An operator reads and sets a press through the front of its 230 V control box. Design that front. Positions are from the middle of its seam, y up; depths run forward.

- Case: outline 113 x 181 mm, corners 8; lip 2 high, its outside 1.1 in from the outline. Its 2.9 tapping screws, at x ±29, y ±73, leave its towers at depth 13.9 and reach 23.
- Display board: front at depth 13.9; holes at x ±42, y 63 and -48, and at (0, -48).
- Digits show through 67.5 x 18 at (0, 52.5), 13.5 x 18 at (-27, 24) and 40.5 x 18 at (13.5, 24).
- Lamps, 3 across: y 5, x ±33.75, ±6.75, -20.25.
- Five key switches: y -62, 16.5 apart, tips at 26.9.
- Panes 1 thick lap the openings by 2. Over them, at 26.7, goes a glued film, 96 x 164 x 0.25, with embossed keys.

Oily hands; 300 a year for years.

The cover positions board, panes and film against each other, so I mould all their seats in one piece. It is ABS V0, since mains parts lie behind it, with 2 mm walls and 1 degree of draft.

It is 27 deep. The film lies in a recess 0.3 deep, which keeps its edge below the face, where oily fingers can't lift it. Under the film, the panes have seats another 1 deep. That leaves 1 of wall as a ledge behind them, and the film covers their edges.

Nine posts, 5.8 across at the tip, all end at depth 13.9. Five carry the board and four meet the case's screws. Their 2.3 pilot holes go to 25.3, so a screw that reaches 23 doesn't touch bottom.

Each key has a hole of 14 x 16, so the film can give round the switch. Webs of 2.5 remain between the holes to glue it to.

The rebate for the case's lip is 2.2 deep with 0.2 of play at the side, so the lip doesn't touch bottom and the rims can close.

CAD program (CadQuery, mm):

```python
"""Controller cover. The face film lies in its recess, over the panes and the keys' holes, and seals them all."""

import math
import cadquery as cq

CONTROL_W = 113
CONTROL_H = 181
CONTROL_CORNER = 8
COVER_DEEP = 27
COVER_BEVEL = 4.5
WALL = 2
DRAFT = 1
PIN_DRAFT = 0.6
ROOT_R = 0.6
LIP_H, LIP_PLAY, LIP_ROOT, RIB_T, RIB_H, RIB_ROOT = 2, 0.2, 0.5, 1, 6, 0.5
DIGIT_PITCH = 13.5
COUNT_V, TIME_V, LAMP_V, KEY_V = 52.5, 24, 5, -62
WINDOWS = [(0, COUNT_V, 5), (-2 * DIGIT_PITCH, TIME_V, 1), (DIGIT_PITCH, TIME_V, 3)]  # u, v, digits
WINDOW_H, WINDOW_CORNER = 18, 0.8
LAMPS = [(k * DIGIT_PITCH, LAMP_V) for k in (-2.5, -1.5, -0.5, 0.5, 2.5)]
LAMP_HOLE = 3.5
KEY_PITCH = 16.5
KEY_CORNER = 2
KEY_RAISED = 0.4
KEYS = [(k * KEY_PITCH, KEY_V) for k in range(-2, 3)]
FILM_W = 96
FILM_H = 164
FILM_CORNER = 3
FILM_SUNK = 0.3
FILM_PLAY = 0.3
FILM_Z = COVER_DEEP - FILM_SUNK
PANE_T, PANE_LAP, PANE_PLAY = 1, 2, 0.3
PANES = [*[(u, v, n * DIGIT_PITCH, WINDOW_H) for u, v, n in WINDOWS], (0, LAMP_V, 2 * LAMPS[-1][0] + LAMP_HOLE, LAMP_HOLE)]  # u, v, and what it covers
KEY_HOLE_W, KEY_HOLE_H, KEY_CLEAR = 14, 16, 0.2  # the film spans these holes; it is too soft to hold a switch down
TACT_H = 13
DISPLAY_FACE = FILM_Z + KEY_RAISED - KEY_CLEAR - TACT_H
DISPLAY_SCREWS = [(-42, 63), (42, 63), (-42, -48), (0, -48), (42, -48)]
CASE_SCREWS = [(u, v) for v in (-73, 73) for u in (-29, 29)]  # a driver reaches the lower ones from behind, past a nut on the press's frame
BOSS_D = 5.8
PILOT_D = 2.3
PILOT_SUNK = 0.6


def rounded_block(width, height, corner, z, deep, taper=0):
    """A block with rounded corners that stands on z."""
    outline = cq.Sketch().rect(width, height).vertices().fillet(corner)
    return cq.Workplane("XY", origin=(0, 0, z)).placeSketch(outline).extrude(deep, taper=taper)


def case_block(inset, deep, taper=0):
    return rounded_block(CONTROL_W - 2 * inset, CONTROL_H - 2 * inset, CONTROL_CORNER - inset, 0, deep, taper)


def drafted_post(d, root, tip, draft=DRAFT):
    """A moulded post or core pin, d across at its tip."""
    length = abs(tip - root)
    root_radius = d / 2 + length * math.tan(math.radians(draft))
    return cq.Workplane(obj=cq.Solid.makeCone(root_radius, d / 2, length, cq.Vector(0, 0, root), cq.Vector(0, 0, tip - root)))


def at_places(piece, places):
    """Copies of a piece at these places."""
    return cq.Workplane("XY").pushPoints(places).eachpoint(lambda loc: piece.val().moved(loc))


def round_roots(piece, places, z):
    """Blends the posts at these places into the moulded face at z."""

    def at_root(edge):
        at = edge.Center()
        return (
            edge.geomType() == "CIRCLE"
            and abs(at.z - z) < 0.1
            and any(math.hypot(at.x - u, at.y - v) < 0.1 for u, v in places)
        )

    return piece.edges().filter(at_root).fillet(ROOT_R)


def boss_ribs(piece, face):
    """Ribs that stand on a face and tie the cover screws' posts to the end walls"""
    wall = CONTROL_H / 2 - WALL
    screw_u, screw_v = CASE_SCREWS[-1]
    crest = face - RIB_H
    length = wall - screw_v
    deep = RIB_H + PILOT_SUNK
    spread = 2 * deep * math.tan(math.radians(PIN_DRAFT))
    rib = (
        cq.Workplane("XY", origin=(0, 0, crest))
        .rect(RIB_T, length)
        .workplane(offset=deep)
        .rect(RIB_T + spread, length + spread)
        .loft()
    )
    ribs = at_places(rib, [(u, (v + math.copysign(wall, v)) / 2) for u, v in CASE_SCREWS])

    def at_root(edge):
        at = edge.Center()
        beside_rib = abs(abs(at.x) - screw_u) < RIB_T and abs(at.y) > screw_v + PILOT_D
        within_bevel = abs(at.y) + at.z < wall + face - COVER_BEVEL / 2
        along_crest = abs(at.z - crest) < 0.01 and edge.BoundingBox().ylen > RIB_T
        return beside_rib and within_bevel and not along_crest

    return piece.union(ribs).edges().filter(at_root).fillet(RIB_ROOT)


inside = FILM_Z - WALL
shell = case_block(0, COVER_DEEP, DRAFT).faces(">Z").edges().chamfer(COVER_BEVEL)
room = (
    case_block(WALL, inside, DRAFT)
    .faces(">Z").edges().chamfer(COVER_BEVEL - 0.6 * WALL - FILM_SUNK)
    .edges().filter(lambda edge: edge.BoundingBox().zlen < 0.1 and edge.Center().z > WALL)
    .fillet(WALL)
)
rebate = case_block((WALL - LIP_PLAY) / 2, LIP_H + LIP_PLAY).faces(">Z").edges().fillet(LIP_ROOT)

seats = rounded_block(FILM_W + 2 * FILM_PLAY, FILM_H + 2 * FILM_PLAY, FILM_CORNER + FILM_PLAY, FILM_Z, FILM_SUNK)
for u, v, width, height in PANES:
    lap = 2 * (PANE_LAP + PANE_PLAY)
    seat = rounded_block(width + lap, height + lap, WINDOW_CORNER + PANE_PLAY, FILM_Z - PANE_T, PANE_T)
    seats = seats.union(seat.faces("<Z").edges().fillet(PANE_PLAY).translate((u, v, 0)))

cover = shell.cut(room).cut(rebate).cut(seats)
cover = cover.newObject(cover.faces("<Z").val().innerWires()[0].Edges()).chamfer(LIP_PLAY)

screws = CASE_SCREWS + DISPLAY_SCREWS
cover = cover.union(at_places(drafted_post(BOSS_D, inside + PILOT_SUNK, DISPLAY_FACE), screws))
cover = round_roots(cover, screws, inside)
cover = boss_ribs(cover, inside).intersect(shell)

# Moulded holes for tapping screws, left by core pins with rounded tips
pin = drafted_post(PILOT_D, DISPLAY_FACE, inside + PILOT_SUNK, PIN_DRAFT).faces(">Z").edges().fillet(ROOT_R)
cover = cover.cut(at_places(pin, screws))

openings = cq.Workplane("XY", origin=(0, 0, inside)).pushPoints(LAMPS).circle(LAMP_HOLE / 2).extrude(WALL)
for u, v, digits in WINDOWS:
    window = rounded_block(digits * DIGIT_PITCH, WINDOW_H, WINDOW_CORNER, inside, WALL)
    openings = openings.union(window.translate((u, v, 0)))
key_hole = rounded_block(KEY_HOLE_W, KEY_HOLE_H, KEY_CORNER, inside, WALL)
cover = cover.cut(openings).cut(at_places(key_hole, KEYS))

result = cover
```
